This skin closes the underside of a drone's right wing between 160 and 657 mm from the aircraft's mid-plane, where the section is NACA 2413 and the chord tapers from 585 to 502 mm while the leading edge moves back 10 mm. It is glued to birch plywood ribs at 160, 320, 490 and 654 mm, to birch plywood stringers at 15, 32, 49, 66 and 80 % of the chord, to a strip lapping the first 2.4 % of the nose from inside, and to the top skin's edges at nose and tail. Spars carry the bending, so the skin holds only air pressure, up to 1.2 kPa, and it must stay smooth through days in full sun; 12 are needed a year.

Sunshine is the hard part: a skin that grows more than its ribs would buckle between them. I therefore use the same material as the ribs and stringers, birch plywood.

At 0.8 mm it is strong enough. The widest gap, 117 mm from the last stringer to the trailing edge, sees 0.0012 × 117² / 12 = 1.4 N mm per mm of width, or about 13 MPa.

The blank is laser-cut flat. Straight lines join the two end sections, so it bends essentially one way. The nose curls to a radius of about 10 mm, too tight to pull in cold against the ribs, so the sheet is bent hot over a form. It lies outside the section's line, on the ribs. The edges at both ends and at the chord plane stand back 0.08 mm to leave room for glue.

The part in FreeCAD (millimetres):

```python
"""Inner bottom skin right."""

import math

import FreeCAD as App
import Part
from FreeCAD import Vector

TRIM = 0.08  # a formed edge stands so far back from its seam, for the glue
THICK = 0.13
CAMBER = 0.02
WING_SKIN = 0.8  # the wing's skins are of the same plywood as its stringers and ribs, so that they grow together in the sun
BOOM_X, SADDLE_W = 680, 46
ROOT_X = 45
INNER_STATIONS = ((ROOT_X, 1052, 585), (160, 1052, 585), (BOOM_X - SADDLE_W / 2, 1062, 502))


def foil_point(u, side, thick=THICK, camber=CAMBER):
    """NACA four-digit section of chord 1; side 1 is the upper face, -1 the lower, 0 the camber line."""
    half = 5 * thick * (0.2969 * math.sqrt(u) - 0.126 * u - 0.3516 * u ** 2 + 0.2843 * u ** 3 - 0.1036 * u ** 4)
    return Vector(0, u, camber * (1 - ((u - 0.4) / (0.4 if u < 0.4 else 0.6)) ** 2) + side * half)


def clamped_spline(points, first, last):
    """Cubic spline through points at the parameters 0, 1, 2..., with the given derivatives at its ends."""
    n = len(points) - 1
    slopes = [first] + [(points[k + 1] - points[k - 1]) * 0.5 for k in range(1, n)] + [last]
    # equal curvature on both sides of every inner point
    for _ in range(60):
        for k in range(1, n):
            slopes[k] = ((points[k + 1] - points[k - 1]) * 3 - slopes[k - 1] - slopes[k + 1]) * 0.25
    poles = [points[0], points[0] + first * (1 / 3)]
    for k in range(1, n):
        poles.append(points[k] * 2 - points[k + 1] + (slopes[k] * 2 + slopes[k + 1]) * (1 / 3))
    poles += [points[n] - last * (1 / 3), points[n]]
    curve = Part.BSplineCurve()
    curve.buildFromPolesMultsKnots(poles, [4] + [1] * (n - 1) + [4], [float(k) for k in range(n + 1)], False, 3)
    return curve


def foil(x, lead, chord, side, grow=0.0, thick=THICK, count=16):
    """One face of a section at x, from the leading edge to the trailing edge, moved outward by grow."""
    def spot(s):
        return foil_point(s * s * (1.5 - 0.5 * s), side, thick) * chord + Vector(x, lead, 0)

    def way(s):
        low, high = max(s - 1e-4, 0), min(s + 1e-4, 1)
        return (spot(high) - spot(low)) * (1 / (high - low) / count)

    points = [spot(0) - Vector(0, grow, 0)]
    for k in range(1, count):
        along = way(k / count)
        normal = Vector(0, -along.z, along.y)
        normal.normalize()
        points.append(spot(k / count) + normal * (side * grow))
    points.append(spot(1) + Vector(0, 0, side * grow))
    nose = Vector(0, 0, side * way(0).Length * max(1 + grow / (1.1 * thick ** 2 * chord), 0.3))
    return clamped_spline(points, nose, way(1))


def skin_ring(outer, inner):
    """The wall between two faces that run the same way."""
    return Part.Wire([
        outer.toShape(),
        Part.makeLine(outer.EndPoint, inner.EndPoint),
        inner.toShape(),
        Part.makeLine(inner.StartPoint, outer.StartPoint),
    ])


def panel_skin(table, side, wall):
    rings = [skin_ring(foil(x, lead, chord, side, wall), foil(x, lead, chord, side)) for x, lead, chord in table]
    return Part.makeLoft(rings, True, True)


TAPER_STATIONS = INNER_STATIONS[1:]

skin = panel_skin(TAPER_STATIONS, -1, WING_SKIN)

# trimmed at both ends and at the seam with the top skin
x0, x1 = TAPER_STATIONS[0][0] + TRIM, TAPER_STATIONS[-1][0] - TRIM
part = skin.common(Part.makeBox(x1 - x0, 800, 100, Vector(x0, 950, -100 - TRIM)))

result = part.Solids[0].mirror(Vector(0, 0, 0), Vector(1, 0, 0))
Part.show(result)
```
